Design the rotating body of a 24 V hub motor that drives a hospital robot. With z along the axle from the outer face of the motor's inboard cover, it carries a 128 mm bore tyre at z 6 to 51, a magnet ring of 111.94 mm diameter at z 10 to 36, and a 15 x 32 x 9 mm bearing at z 41 to 50 on an axle that ends at 49.5. The cover closes the side at z 3 with a 111.94 mm spigot to z 9, sealed by an O-ring at z 6, and six M3 screws on a 120 mm circle; it holds the second bearing at z -6 to 3. The gap between magnets and stator is only 0.5 mm. The wheel takes up to 400 N at mid-tyre and 12 N m, turns at up to 180 rpm and meets wet floors. 1,000 a year.

A 0.5 mm air gap makes concentricity the first concern. I turn the hub from 6061-T6 bar and bore the magnet seat, spigot seat and bearing seat in one chucking.

The 112 mm bore leaves an 8 mm wall under the tyre, enough for M3 threads 9 mm deep on the 120 mm circle. At z 36 the bore steps down to 104, and the magnet ring stops against that shoulder. Bonded there, it carries 12 N m at only about 0.02 MPa of shear.

The outer web is 10 mm thick, so it holds the whole 9 mm bearing with a lip behind it. The bearing takes about 255 N of the 400. Its seat is 31.98 mm, for a light press fit. A low boss closes the end 3 mm thick over the axle, so the outboard side needs no seal. A lead-in at the open end guides the O-ring.

The part in CadQuery (millimetres):

```python
"""Wheel hub."""

import cadquery as cq

PITCH = {3: 0.5, 4: 0.7, 5: 0.8, 6: 1, 8: 1.25}
WHEEL_W = 45
HUB_D = 128
TYRE_Z0, HUB_Z0, HUB_BORE, HUB_STEP, HUB_FLOOR = 6, 3, 112, 104, 41
HUB_Z1 = TYRE_Z0 + WHEEL_W
BOSS_D, BOSS_H, BEARING_D, BEARING_W, BEARING_LIP = 44, 3, 32, 9, 27  # 6002
BEARING_SEAT = BEARING_D - 0.02  # N7
COVER_SCREW_R, COVER_SCREWS, COVER_TAP = 60, 6, 9
MAGNET_Z1 = 36


def turned(points):
    """Revolves a profile of (diameter, z) about z."""
    return cq.Workplane("XZ").polyline([(d / 2, z) for d, z in points]).close().revolve(360, (0, 0), (0, 1))


HUB_OUTSIDE = [(HUB_D - 1, HUB_Z0), (HUB_D, HUB_Z0 + 0.5), (HUB_D, HUB_Z1 - 1), (HUB_D - 2, HUB_Z1), (BOSS_D + 2 * BOSS_H, HUB_Z1), (BOSS_D, HUB_Z1 + BOSS_H)]
HUB_INSIDE = [(HUB_BORE + 1, HUB_Z0), (HUB_BORE, HUB_Z0 + 1), (HUB_BORE, MAGNET_Z1), (HUB_STEP, MAGNET_Z1), (HUB_STEP, HUB_FLOOR), (BEARING_D + 1, HUB_FLOOR), (BEARING_SEAT, HUB_FLOOR + 0.5),
              (BEARING_SEAT, HUB_FLOOR + BEARING_W), (BEARING_LIP, HUB_FLOOR + BEARING_W), (BEARING_LIP, HUB_FLOOR + BEARING_W + 1)]

hub = turned([*HUB_OUTSIDE, (0, HUB_Z1 + BOSS_H), (0, HUB_INSIDE[-1][1]), *HUB_INSIDE[::-1]])

# A tapped hole, ending in the drill's point
drill = 3 - PITCH[3]
tapped = turned([(0, 0), (3, 0), (3, COVER_TAP), (drill, COVER_TAP), (drill, COVER_TAP + 2), (0, COVER_TAP + 2 + 0.3 * drill)])
cover_holes = (
    cq.Workplane("XY", origin=(0, 0, HUB_Z0))
    .polarArray(COVER_SCREW_R, 0, 360, COVER_SCREWS)
    .eachpoint(lambda loc: tapped.val().moved(loc))
)

result = hub.cut(cover_holes)
```
